Two joints of a robot arm are each driven by a servo motor through one spur stage. The same small gear is wanted on both motor shafts.

- Shaft: 24 mm, with an 8 × 7 key standing 4 mm deep in it; usable from its shoulder to 19.7 mm beyond.
- Held by an M6 end screw with a 30 mm washer.
- Mates: hardened gears of module 2.5, 20° pressure angle and 20 mm face, with 90 teeth at 137.5 mm centres and 70 teeth at 112.5 mm.
- Torque 14 N·m rated, 35 N·m peak, reversing; up to 5000 rpm, in grease.
- The maker can't grind or hone flanks after heat treatment.
- 800 a year.

Both centre distances give the same answer: 2 × 137.5 / 2.5 − 90 = 20 teeth, and 2 × 112.5 / 2.5 − 70 = 20. One pinion therefore serves both joints.

At peak each tooth carries 35 / 0.025 = 1400 N, or roughly 90 MPa at its root over the 20 mm face. The flanks see many reversals at speed, so I take 16MnCr5, hobbed and case hardened, with the bore ground afterwards. Since the flanks stay as quenched, each tooth is cut 0.125 mm thin to leave room for growth.

The blank is a plain ring, 55 mm across and 20 long, with no hub. It stands 0.3 mm past the shaft's end, so the washer clamps the gear and not the shaft. The broached keyway leaves 6 mm of steel below the tooth roots.

CAD program (build123d, mm):

```python
"""Main pinion."""

import math
from typing import NamedTuple
from build123d import *

RIGHT = Rot(90, 0, 0)
LEAD = 0.5  # lead-in chamfer
LIP_LEAD = (2, 4.5)  # the cone on a shaft that enters a lip seal, DIN 3760: a side, and long
ORING_RAMP = 30
BACKLASH = 0.05  # of the module, off each tooth: 0.25 a mesh with a mate cut alike, since the flanks run as they come from the quench
PITCH = {3: 0.5, 4: 0.7, 5: 0.8, 6: 1, 8: 1.25, 10: 1.5, 12: 1.75, 16: 2, 20: 2.5}
KEYS = {14: (5, 5, 3), 15: (5, 5, 3), 20: (6, 6, 3.5), 24: (8, 7, 4), 35: (10, 8, 5)}  # DIN 6885: shaft: width, height, depth in the shaft


class Turned(NamedTuple):
    """A round piece: steps (diameter, from, to) along z. The edge at z = nose leads into a lip seal; `bell` rounds the bore's mouths."""

    outside: list
    inside: list = []
    grooves: list = []
    nose: float = None
    bell: float = 0


class Gear(NamedTuple):
    """Spur teeth from z0 to z1 on a turned blank, a tooth and the keyway on +x."""

    module: float
    teeth: int
    z0: float
    z1: float
    blank: Turned
    keyed: int = 0


def polar(r, angle):
    return r * math.cos(math.radians(angle)), r * math.sin(math.radians(angle))


def oblong(w, h, r=0, x=0, y=0):
    return [(x - w / 2, y - h / 2, r), (x + w / 2, y - h / 2, r), (x + w / 2, y + h / 2, r), (x - w / 2, y + h / 2, r)]


def inset(outline, by):
    """An anticlockwise outline with its sides moved inward."""
    moved = []
    for before, here, after in zip(outline[-1:] + outline[:-1], outline, outline[1:] + outline[:1]):
        a, b = ((Vector(*q[:2]) - Vector(*p[:2])).normalized().rotate(Axis.Z, 90) for p, q in ((before, here), (here, after)))
        corner = Vector(*here[:2]) + (a + b) * (by / (1 + a.dot(b)))
        moved.append((corner.X, corner.Y, *(max(r - by, 5) for r in here[2:])))
    return moved


MAIN_PINION = Gear(2.5, 20, 0, 20, Turned([(55, 0, 20)], [(24, 0, 20)]), 24)


def outline_face(corners, at=Location()):
    """A face inside straight sides and rounded corners."""
    runs = []
    for before, here, after in zip(corners[-1:] + corners[:-1], corners, corners[1:] + corners[:1]):
        p, r = Vector(*here[:2]), here[2] if len(here) > 2 else 0
        a, b = (Vector(*before[:2]) - p).normalized(), (Vector(*after[:2]) - p).normalized()
        half = math.radians(a.get_angle(b)) / 2
        runs.append([p + a * (r / math.tan(half)), p + (a + b).normalized() * (r / math.sin(half) - r),
                     p + b * (r / math.tan(half))] if r else [p])
    sides = []
    for run, following in zip(runs, runs[1:] + runs[:1]):
        if len(run) == 3:
            sides.append(Edge.make_three_point_arc(*run))
        if (following[0] - run[-1]).length > 1e-6:
            sides.append(Edge.make_line(run[-1], following[0]))
    return at * Face(Wire(sides))


def prism(corners, z0, z1, at=Location()):
    return at * Solid.extrude(outline_face(corners, Pos(0, 0, z0)), (0, 0, z1 - z0))


def block(x0, x1, y0, y1, z0, z1, r=0):
    box = Solid.make_box(x1 - x0, y1 - y0, z1 - z0, Plane((x0, y0, z0)))
    return box.fillet(r, box.edges()) if r else box


def rod(d, z0, z1, at=Location()):
    return at * Solid.make_cylinder(d / 2, z1 - z0, Plane((0, 0, z0)))


def spun(corners, at=Location()):
    """An outline in radius and z, revolved about z."""
    return at * Solid.revolve(outline_face(corners, RIGHT), 360, Axis.Z)


def tap_drill(m):
    return round(m - PITCH[m] + 0.001, 1)


def drilled(cut):
    """Diameter and depth of the drill that goes first."""
    if cut.kind == "tap":
        return tap_drill(cut.d), cut.depth + 1.6 * PITCH[cut.d]
    return (cut.d - 0.3, cut.depth + 1) if cut.kind == "ream" else (cut.d, cut.depth)


def cutter(cut):
    """The metal that a machined feature takes away."""
    r, depth = cut.d / 2, cut.depth
    if cut.kind == "back" and not cut.size:
        return rod(2 * cut.d, -depth, 0, cut.at) - rod(cut.d, -depth, 0, cut.at)
    if cut.kind in ("flat", "back"):
        return prism(oblong(*cut.size, r), -depth, 0, cut.at)
    if cut.kind == "rim":
        return prism(cut.size, -depth, 0, cut.at) - prism(inset(cut.size, cut.d), -depth, 0, cut.at)
    if cut.kind in ("lead", "ramp"):
        flare = depth * math.tan(math.radians(ORING_RAMP)) if cut.kind == "ramp" else depth
        return spun([(0, 0), (r + flare, 0), (r, -depth), (0, -depth)], cut.at)
    if cut.kind == "seat":
        return spun([(0, 0), (r + LEAD, 0), (r, -LEAD), (r, -depth), (0, -depth)], cut.at)
    if cut.kind in ("round", "spot"):
        return rod(cut.d, -depth, 0, cut.at)
    d, deep = drilled(cut)
    pilot = [(d / 2, -depth), (d / 2, -deep)] if deep > depth else []
    return spun([(0, 0), (r, 0), (r, -depth), *pilot, (0, -deep - d / 2 / math.tan(math.radians(cut.point / 2)))], cut.at)


def machine(cuts):
    """Takes the cuts out of the part that is being built."""
    for kinds in (("round", "flat", "rim", "back"), ("seat",), ("spot", "lead", "ramp"), ("drill", "tap", "ream")):
        if tools := [cutter(cut) for cut in cuts if cut.kind in kinds]:
            add(tools, mode=Mode.SUBTRACT)


def stepped(steps, out, nose=None, lead=LEAD):
    """Radius and z along steps, with a lead-in on each edge. out: 1 for a shaft, -1 for a bore."""
    line = []
    for k, (d, z0, z1) in enumerate(steps):
        r = d / 2
        first = k == 0 or steps[k - 1][2] < z0 or out * (d - steps[k - 1][0]) > 2 * LEAD
        last = k == len(steps) - 1 or steps[k + 1][1] > z1 or out * (d - steps[k + 1][0]) > 2 * LEAD
        (deep0, long0), (deep1, long1) = (LIP_LEAD if z == nose else (lead, lead) for z in (z0, z1))
        line += [(r - out * deep0, z0), (r, z0 + long0)] if first else [(r, z0)]
        line += [(r, z1 - long1), (r - out * deep1, z1)] if last else [(r, z1)]
    return line


def bores(steps):
    """The steps of a bore, parted where metal stands between them."""
    gap = next((k for k in range(1, len(steps)) if steps[k - 1][2] < steps[k][1]), None)
    return [steps[:gap], steps[gap:]] if gap else [steps] * bool(steps)


def about_axis(line):
    return spun([(0, line[0][1]), *line, (0, line[-1][1])])


def turned(piece, cuts=()):
    with BuildPart() as part:
        add(about_axis(stepped(piece.outside, 1, piece.nose)))
        for bore in bores(piece.inside):
            add(rod(*bore[0]) if piece.bell else about_axis(stepped(bore, -1)), mode=Mode.SUBTRACT)
        if piece.bell:
            fillet(edges().filter_by(GeomType.CIRCLE).group_by(SortBy.RADIUS)[0], piece.bell)
        for d, z0, z1 in piece.grooves:
            add(rod(d + 20, z0, z1) - rod(d, z0, z1), mode=Mode.SUBTRACT)
        machine(cuts)
    return part.part


def keyway_top(shaft):
    _, height, depth = KEYS[shaft]
    return shaft / 2 - depth + height + 0.3


def keyway(shaft, z0, z1):
    return block(0, keyway_top(shaft), -KEYS[shaft][0] / 2, KEYS[shaft][0] / 2, z0, z1)


def half_tooth(module, teeth, r):
    """Half the angle that an involute tooth of 20 degrees fills at radius r."""
    pitch, pressure = module * teeth / 2, math.radians(20)
    roll = math.acos(min(pitch * math.cos(pressure) / r, 1))
    return math.degrees((math.pi / 2 - BACKLASH) * module / (2 * pitch) + math.tan(pressure) - pressure - math.tan(roll) + roll)


gear = MAIN_PINION
cuts = ()

pitch = gear.module * gear.teeth / 2
root, tip = pitch - 1.25 * gear.module, pitch + 1.1 * gear.module
start = max(root, pitch * math.cos(math.radians(20)))
rise = [(r, half_tooth(gear.module, gear.teeth, r)) for r in (root, start, pitch, tip)]
tooth = [(r, -half) for r, half in rise] + rise[::-1] + [(root, 360 / gear.teeth - rise[0][1])]
sides = []
for k in range(gear.teeth):
    p = [polar(r, angle + 360 * k / gear.teeth) for r, angle in tooth]
    sides += [Edge.make_three_point_arc(*p[1:4]), Edge.make_three_point_arc(*p[4:7]),
              *(Edge.make_line(p[i], p[i + 1]) for i in (0, 3, 6, 7) if p[i] != p[i + 1])]
gaps = Face(Wire.make_circle(tip + 1), [Wire(sides)])
with BuildPart() as part:
    add(turned(gear.blank, cuts))
    extrude(Pos(0, 0, gear.z0) * gaps, gear.z1 - gear.z0, dir=(0, 0, 1), mode=Mode.SUBTRACT)
    if gear.keyed:
        add(keyway(gear.keyed, gear.blank.outside[0][1], gear.blank.outside[-1][2]), mode=Mode.SUBTRACT)

result = part.part
```
